- Closes the battery bay in the underside of a floor-cleaning robot and carries the pack: 0.22 kg, 135 × 38 × 20 mm.
- Datum: robot's centre line x = 0, floor z = 0; y = 0 lies 0.9 mm behind the wheel axle (forward positive).
- Opening: 232 wide, rear edge at y = 19. The underside around it lies at z = 12; the pack's underside is at z = 17, centred on y = 43.
- The front neighbour is clipped on after this part, and comes off before it. Its edge is at y = 72. Between x = ±20 it comes back to y = 65, and slopes out to 72 at x = ±32.
- Rear edge: two slots 11 wide at x = ±86, over a floor whose top is at z = 15.
- Front: two bosses with their faces at z = 17, at x = ±78.3, y = 66.3, piloted for 2.9 mm screws with heads 5.5 × 2.4.
- Owner opens it with a screwdriver. Nothing may catch on carpet.
- UL 94 V-0. 100,000 a year.

The pack weighs only 2.2 N, so stiffness and fire class decide more than strength. I mould the door in V-0 PC-ABS, as a shallow tray: a 2.8 mm skin, flush with the underside, inside a 2.2 mm rim that reaches z = 17. Four ribs, 1.4 thick, rise to the same level and carry the pack.

Two tabs at the rear, 10 wide and 1.7 thick, reach 3.4 mm over the floor of the slots. The door therefore hooks in with a short slide to the rear, while the front neighbour is off, and needs screws only at the front. The screw heads sit 3.1 mm deep, which leaves a 2.4 mm head 0.7 below the skin, clear of carpet. These recesses run out through the front edge.

The outline is 229.4 × 52 and keeps 0.6 mm from the front neighbour, stepping back round its tab. All of it draws straight up and down, without slides.

CAD program (CadQuery, mm):

```python
"""Battery door."""

from math import cos, radians, sin, tan
import cadquery as cq

WALL = 3
COVER_WALL = 2.8
THIN_WALL = 2.2
DRAFT = 1.0
CLEAR = 3.3
SIDES = (1, -1)  # right, left
BELLY = 12
STEP = 17
FLOOR = BELLY + WALL
DOOR_HALF = 115
DOOR_REAR = 19
GUARD_REAR = 72
TAB_REAR = 65
DOOR_SCREW, DOOR_TAB_X, DOOR_SEAT = (78.3, 66.3), 86, FLOOR + 0.1
BATTERY_Y = 43


def polar(r, angle, about=(0, 0)):
    return about[0] + r * cos(radians(angle)), about[1] + r * sin(radians(angle))


def both(*places):
    """Each place on the right, and its twin on the left."""
    return [(side * x, *rest) for x, *rest in places for side in SIDES]


def level(z):
    return cq.Workplane("XY", origin=(0, 0, z))


def arches(plane, r, centres, foot):
    """Half circles on two legs that spread by the draft up to the level foot."""
    for x, y in centres:
        right, left = polar(r, -DRAFT, (x, y)), polar(r, 180 + DRAFT, (x, y))
        half = right[0] - x + (foot - right[1]) * tan(radians(DRAFT))
        plane = (
            plane.moveTo(*right)
            .threePointArc((x, y - r), left)
            .lineTo(x - half, foot)
            .lineTo(x + half, foot)
            .close()
        )
    return plane


def door_plan(inset=0):
    x, rear, front = DOOR_HALF - 0.3 - inset, DOOR_REAR + 0.4 + inset, GUARD_REAR - 0.6 - inset
    notch = TAB_REAR - 0.6 - inset
    right = [(x, rear), (x, front), (32 + inset / 3, front), (20 + inset / 3, notch)]
    corners = right + [(-px, py) for px, py in right[::-1]]
    return (
        cq.Sketch()
        .polygon(corners + corners[:1])
        .vertices(cq.selectors.BoxSelector((-40, notch - 0.5, -1), (40, notch + 0.5, 1)))
        .fillet(10)
        .reset()
        .vertices(cq.selectors.BoxSelector((-40, front - 0.5, -1), (40, front + 0.5, 1)))
        .fillet(14)
        .reset()
    )


def make_battery_door():
    screws = both(DOOR_SCREW)
    foot = GUARD_REAR + 2
    height = STEP - BELLY

    lower = level(DOOR_SEAT).placeSketch(door_plan()).extrude(BELLY - DOOR_SEAT, taper=DRAFT)
    upper = level(DOOR_SEAT).placeSketch(door_plan()).extrude(STEP - DOOR_SEAT, taper=DRAFT)

    # the hollow leaves the screw bosses and the ribs standing
    bosses = arches(level(BELLY), 4.3 + THIN_WALL, screws, foot).extrude(height)
    ribs = (
        level(BELLY)
        .pushPoints(both((15, BATTERY_Y), (50, BATTERY_Y)))
        .rect(1.4, 60)
        .extrude(height)
    )
    hollow = (
        level(BELLY + COVER_WALL)
        .placeSketch(door_plan(THIN_WALL))
        .extrude(STEP - BELLY - COVER_WALL)
        .cut(bosses)
        .cut(ribs)
    )

    seats = arches(level(BELLY), 4.3, screws, foot).extrude(DOOR_SEAT - BELLY, taper=DRAFT)
    holes = level(BELLY).pushPoints(screws).circle(CLEAR / 2).extrude(height)
    tabs = (
        level(DOOR_SEAT)
        .pushPoints(both((DOOR_TAB_X, DOOR_REAR - 1.2)))
        .rect(10, 4.4)
        .extrude(STEP - 0.2 - DOOR_SEAT)
    )
    return lower.union(upper).cut(hollow).cut(seats).cut(holes).union(tabs)


result = make_battery_door()
```
